In a lathe steady rest a slide must run with 0.015 mm of side play, adjustable from outside as it wears. This side wall backs a loose ground strip that the slide runs on. Datum: stroke axis at mid-height, x forward.

- Strip: 155 x 41.5 x 4 mm, x −159 to −4, running face at y 83.5. It needs about 0.3 mm of room behind it.
- A bush, 6.01 outside, 3 bore and 8 long, at x −94, z 11, holds the strip lengthwise and brings grease through it from an M10x1 fitting outside.
- Covers above and below, 42 mm apart, end at x −198 and 9.5 and at y 108. At y 96.5 are M10 screws (x −184, −138, −81.5, −53), 10.01 mm dowels (−117.5, −9.5) and M12 bracket screws passing through (−161.5, −31.5).
- A cylinder block fills y 0 to 29.5 at the rear.
- Coolant and chips; 200 a year.

The strip does the guiding, so this rail only has to back it and space the covers. It is milled from 42CrMo4, ground and oiled.

The strip's seat lies at y 87.8, which leaves 0.3 mm behind a 4 mm strip. At the front the wall steps in to y 83.8 and covers the strip's end against chips. At the rear a leg closes the housing beside the cylinder.

Eight M6 threads, in four pairs at z ±11, run through from the outside. Pairs stop the strip from tipping, and four along its length keep it straight. They stand at x −149, −107, −67 and −19.5, in the gaps between the upright holes.

The bush is pressed 4.5 mm into a 5.98 mm hole. The other 3.5 mm crosses the gap into the strip and ends short of the running face. A 5.5 mm way joins it straight to the grease fitting.

The part in CadQuery (millimetres):

```python
"""Gib rail."""

from math import radians, tan
import cadquery as cq

M6 = (6, 1, 5)
M10 = (10, 1.5, 8.5)
M10_FINE = (10, 1, 9)
RUN_OUT = 3  # pitches of drilled hole under a blind thread
LEAD_IN = 0.5
RAIL_T = 42
HALF_W, GUIDE_Y = 108, 83.5
FRONT_X, REAR_X = 9.5, -198
FRONT_CORNER_Y, REAR_CORNER = 91, 7.5
NOTCH_Y = 30
BOLT_Y = 96.5
SCREW_XS, MOUNT_XS, DOWEL_XS = (-184, -138, -81.5, -53), (-161.5, -31.5), (-117.5, -9.5)
SCREW_THREAD = 17
MOUNT_HOLE = 13.5
DOWEL_D = 10
PRESS_UNDER = 0.02
SIDE_SINK_D = 11.5  # countersink of the lubrication port
LUBE_Z = 11
LUBE_THREAD = 10
LUBE_OUT_X = -94
LEG_X, LEG_R = -168, 8.5  # the rail's leg closes the housing beside the cylinder
SIDE = [(FRONT_X, FRONT_CORNER_Y), (0, HALF_W), (REAR_X + REAR_CORNER, HALF_W), (REAR_X, HALF_W - REAR_CORNER), (REAR_X, NOTCH_Y)]
GIB_T = 4
GIB_GAP = 0.3
GIB_SCREW_XS = (-149, -107, -67, -19.5)
GIB_SCREW_Z = 11
BUSH_D = 6
BUSH_SINK = 4.5
BUSH_WAY = 5.5
GIB_SEAT_Y, GIB_LIP_Y = GUIDE_Y + GIB_T + GIB_GAP, GUIDE_Y + GIB_GAP
GIB_RAIL_OUTLINE = SIDE + [(LEG_X, NOTCH_Y), (LEG_X, GIB_SEAT_Y), (0, GIB_SEAT_Y), (GIB_T, GIB_LIP_Y), (FRONT_X, GIB_LIP_Y)]


def bolt_row(xs):
    return [(x, BOLT_Y) for x in xs]


# The outline, with both ends of the gib seat rounded
rail = (
    cq.Workplane("XY")
    .polyline(GIB_RAIL_OUTLINE)
    .close()
    .extrude(RAIL_T / 2, both=True)
    .edges(cq.selectors.BoxSelector((LEG_X - 1, GIB_SEAT_Y - 1, -1), (1, GIB_SEAT_Y + 1, 1)))
    .fillet(LEG_R)
)

# The upright holes
dowel_r = (DOWEL_D - PRESS_UNDER) / 2
rail = (
    rail.faces(">Z")
    .workplane(origin=(0, 0, 0))
    .pushPoints(bolt_row(MOUNT_XS))
    .hole(MOUNT_HOLE)
    .pushPoints(bolt_row(SCREW_XS))
    .hole(M10[2])
    .pushPoints(bolt_row(DOWEL_XS))
    .hole(2 * dowel_r)
)
rail = (
    rail.edges("%CIRCLE")
    .filter(lambda e: abs(e.radius() - dowel_r) < 1e-3)
    .chamfer(DOWEL_D / 2 + LEAD_IN - dowel_r)
)
for s in (1, -1):
    threads = (
        cq.Workplane("XY", origin=(0, 0, s * RAIL_T / 2))
        .pushPoints(bolt_row(SCREW_XS))
        .circle(M10[0] / 2)
        .extrude(-s * SCREW_THREAD)
    )
    rail = rail.cut(threads)

# The lubrication port, from the bush seat out to the side
thread_r, core_r = M10_FINE[0] / 2, M10_FINE[2] / 2
bush_r, way_r = (BUSH_D - PRESS_UNDER) / 2, BUSH_WAY / 2
bush_sink_r, side_sink_r = (BUSH_D + LEAD_IN) / 2, SIDE_SINK_D / 2
thread_end = HALF_W - LUBE_THREAD
core_end = thread_end - RUN_OUT * M10_FINE[1]
port = (
    cq.Workplane("XY", origin=(LUBE_OUT_X, 0, LUBE_Z))
    .polyline([
        (0, GIB_SEAT_Y),
        (bush_sink_r, GIB_SEAT_Y),
        (bush_r, GIB_SEAT_Y + bush_sink_r - bush_r),
        (bush_r, GIB_SEAT_Y + BUSH_SINK),
        (way_r, GIB_SEAT_Y + BUSH_SINK),
        (way_r, core_end - (core_r - way_r) / tan(radians(118 / 2))),
        (core_r, core_end),
        (core_r, thread_end),
        (thread_r, thread_end),
        (thread_r, HALF_W - (side_sink_r - thread_r)),
        (side_sink_r, HALF_W),
        (0, HALF_W),
    ])
    .close()
    .revolve(360, (0, 0, 0), (0, 1, 0))
)
rail = rail.cut(port)

# The gib screw holes
gib_holes = (
    cq.Workplane("XZ", origin=(0, HALF_W, 0))
    .pushPoints([(x, s * GIB_SCREW_Z) for x in GIB_SCREW_XS for s in (1, -1)])
    .circle(M6[0] / 2)
    .extrude(HALF_W - GIB_SEAT_Y)
)
rail = rail.cut(gib_holes)

result = rail
```
